- Carries one end of a 200 kg cargo drone on its two skids.
- Datum: the ground under the machine's centre; x across, y along, z up.
- Skids: 25 mm steel tubes along y, axes at x ±400, z 12.5, straight as far as y 535.
- Two steel lugs hold the body's rubber mounts. Their top faces are at z 166 and reach from y 300 to 362. The mounts stand on them at x ±155, y 320, are 40 mm round and reach z 206, where the body begins.
- A 16 mm steel tie runs from side to side with its axis at z 85, and joins this part at both ends.
- Load: 2.0 kN upwards at each skid in a hard touchdown, with no lasting bend.
- Wet grass, mud and stones.
- 60 a year.

One bent tube makes both legs and the bar between them, so no joint sits at the highly loaded top corners. It is S355, 22 × 3.5 mm, with a section modulus of 819 mm³.

Where the tie meets a leg, the foot's 2.0 kN acts at 92 mm: 226 MPa, against a yield of 355. Without the tie the lever to the upper bend would be 190 mm and the stress about 460 MPa, so the tie is needed. How it shares load with the top bar remains to be tested.

The bar rests on the lugs, with its axis at z 177 and y 354. That leaves 3 mm beside the unloaded rubber mounts; whether they bulge against the tube in a hard touchdown is to be tested. No bolt hole weakens the tube. The legs splay to the skids at y 432.

Both bends have a radius of 66 mm, three tube diameters. The ends are coped to the 25 mm skids for welding. A 3 mm hole under the middle vents the tube, which the welds would otherwise close.

CAD program (OpenSCAD, mm):

```openscad
// Leg hoop.

$fn = 96;

BOX_Z = 206;
SKID_D = 25;
LEG_D = 22;
GEAR_BEND_R = 66;
LEG_WALL = 3.5;
SKID_X = 400;
MOUNT_H = 40;
VENT_D = 3;
FOOT_Y = 432;
HOOP_X = 205;
HOOP_Y = 354;
HOOP_Z = BOX_Z - MOUNT_H + LEG_D / 2;

SKID_Z = SKID_D / 2;

// The hoop lies flat in a plane that leans out from its top bar to its feet.
LEG_RUN = SKID_X - HOOP_X;
LEG_DROP = norm([FOOT_Y - HOOP_Y, HOOP_Z - SKID_Z]);
LEAN = atan2(HOOP_Z - SKID_Z, HOOP_Y - FOOT_Y);
BEND = atan2(LEG_DROP, LEG_RUN);
BEND_X = HOOP_X - GEAR_BEND_R * tan(BEND / 2);
BEND_STEPS = 12;

// Stations along the hoop's line, foot to foot: [x, y, heading].
function bend(x, from, to) = [
    for (i = [0 : BEND_STEPS])
        let (a = from + (to - from) * i / BEND_STEPS)
            [x - GEAR_BEND_R * sin(a), GEAR_BEND_R * (cos(a) - 1), a]
];

HOOP_LINE = concat(
    [[-SKID_X, -LEG_DROP, BEND]],
    bend(-BEND_X, BEND, 0),
    bend(BEND_X, 0, -BEND),
    [[SKID_X, -LEG_DROP, -BEND]]
);

// A circle of points square to the line at station p.
function ring(p, r) = [
    for (j = [0 : $fn - 1])
        let (t = 360 * j / $fn)
            [p[0] - r * cos(t) * sin(p[2]), p[1] + r * cos(t) * cos(p[2]), r * sin(t)]
];


// The skin runs out along the outside of the tube and back through its bore.
module bent_tube(line, d, wall) {
    n = len(line);
    rings = concat(
        [for (i = [0 : n - 1]) ring(line[i], d / 2)],
        [for (i = [n - 1 : -1 : 0]) ring(line[i], d / 2 - wall)]
    );
    m = len(rings);

    polyhedron(
        points = [for (r = rings) for (p = r) p],
        faces = [
            for (i = [0 : m - 1])
                for (j = [0 : $fn - 1])
                    let (
                        a = i * $fn,
                        b = ((i + 1) % m) * $fn,
                        k = (j + 1) % $fn
                    )
                        for (f = [[a + j, b + j, b + k], [a + j, b + k, a + k]]) f
        ],
        convexity = 6
    );
}


module hoop() {
    difference() {
        translate([0, HOOP_Y, HOOP_Z])
            rotate([LEAN, 0, 0])
                bent_tube(HOOP_LINE, LEG_D, LEG_WALL);

        union() {
            // Feet coped to sit on the skids.
            for (s = [-1, 1])
                translate([s * SKID_X, FOOT_Y, SKID_Z])
                    rotate([90, 0, 0])
                        cylinder(d = SKID_D, h = 4 * SKID_D, center = true);

            // Vent through the lower wall of the top bar.
            translate([0, HOOP_Y, HOOP_Z - LEG_D])
                cylinder(d = VENT_D, h = LEG_D, $fn = 48);
        }
    }
}

hoop();
```
